Design the cover for a hand window in a robot's cast lower arm, behind which the harness is clipped. The window is 81 mm wide and 178 high with 14 mm corners. From its centre, six M4 threads lie at ±49.5 mm across, at heights of -100, 0 and +100. The flat face round it is 120 mm wide and runs on well above and below, but two lugs stand on it, 57.5 mm to the front of the centre. The arm swings at 210°/s among spatter and dust, and the cover must neither rattle nor let them in. It comes off when the harness is serviced. Yearly need: 400.

A flat face and six threads call for a flat plate. It is 2 mm DC01, cut by laser, tumbled and painted; at 400 a year a press tool for a raised shape would bring nothing that the window needs.

The plate is 113 x 218 with 6 mm corners. It overlaps the window by 16 mm at the sides and 20 at the ends, which leaves a broad band for sealant, and it ends 1 mm short of the lugs.

The screws are 100 mm apart along the sides, so the long edges are held in the middle too and can't drum as the arm swings. The 4.5 mm holes leave room for the casting's drilling tolerance.

CAD program (CadQuery, mm):

```python
"""Lower arm cover. The window's centre is at x = 26.5, y = 285; x runs to the back and y up."""

import cadquery as cq


def grid(us, vs):
    return [(u, v) for u in us for v in vs]


CLEAR = {3: 3.4, 4: 4.5, 5: 5.5, 6: 6.6, 8: 9, 10: 11, 12: 13.5, 16: 18}
ARM_COVER_SCREWS = grid((-23, 76), (185, 285, 385))

result = (
    cq.Workplane("XY")
    .moveTo(26.5, 285)
    .rect(83 + 30, 394 - 176)
    .extrude(2)
    .edges("|Z")
    .fillet(6)
    .cut(cq.Workplane("XY").pushPoints(ARM_COVER_SCREWS).circle(CLEAR[4] / 2).extrude(2))
)
```
